Ahead of a crawler's sanding wheel sits a light nose with a roof and a camera shelf. I need its side wall, the same for both sides.

Datum is the wheel's axis, as (forward, up) in mm. The wheel's radius is 160. The blade's edge passes 81 below the axis. Screen the wheel's front 30 mm from the side, to just below that edge.

- Head plate, which the wall lies flat against: M5 screws at (70, 149) and (80, 122).
- Roof, from 52 to 267 forward, top at 189 up: M4 at (107, 176) and (192, 176).
- Shelf, from 156 to 214 forward, top at 87 up: M4 at (166, 73) and (202, 73). It carries 50 g of sensors.
- Keep clear of a motor of 80 diameter at (5, 134), and a belt idler of 40 diameter whose centre slides from (39, 78) to (53, 78).

Dust, rain and wheel vibration. We need 24 a year.

The wall holds a roof and a shelf with 50 g of sensors, so it needs area more than strength. It is a flat plate, laser-cut from 2 mm 6061-T6 and powder coated. With no bends, one piece serves both sides.

The outline follows its neighbours. The top edge lies along the roof, from 52 to 267 forward, which leaves 7 mm to the motor. Below the two M5 holes the rear edge steps forward to about 116, well clear of the idler at the end of its travel. The front edge drops at 214, level with the shelf.

From the shelf a tongue runs down to 106 below the axis, 25 mm past the blade's edge. Its rear edge stands about 120 forward, so it covers the front 40 mm of the wheel. The tongue narrows toward its foot.

Holes are 5.5 mm for M5 and 4.5 mm for M4. A 30 mm hole near the front tip takes out a little mass.

The model, in CadQuery:

```python
"""Nose cheek. x points rearward and y up; the wheel's axis is at (-468, -6)."""

import cadquery as cq

CLEAR = {3: 3.4, 4: 4.5, 5: 5.5, 6: 6.6, 8: 9}                      # ISO 273 clearance holes
NOSE_TIP, NOSE_ROOF, NOSE_T = -735, 183, 2
NOSE_SCREWS, ROOF_SCREWS, SHELF_SCREWS = ((-538, 143), (-548, 116)), ((-660, 170), (-575, 170)), ((-670, 67), (-634, 67))


def slab(points, thickness):
    """A plate with a closed outline; a third number is that corner's radius."""
    body = cq.Workplane("XY").polyline([p[:2] for p in points]).close().extrude(thickness)
    for x, y, r in points:
        body = body.edges(cq.selectors.NearestToPointSelector((x, y, thickness / 2))).fillet(r)
    return body


part = slab([(NOSE_TIP, NOSE_ROOF, 3), (NOSE_TIP, 120, 3), (-682, 120, 3), (-682, -29, 10), (-630, -110, 6), (-590, -112, 4), (-584, 60, 30), (-548, 100, 20), (-520, 112, 8), (-520, NOSE_ROOF, 3)], NOSE_T)

result = (
    part.faces(">Z").workplane(origin=(0, 0, NOSE_T))
    .pushPoints([(-699, 146)]).hole(30)
    .pushPoints(NOSE_SCREWS).hole(CLEAR[5])
    .pushPoints(ROOF_SCREWS + SHELF_SCREWS).hole(CLEAR[4])
)
```
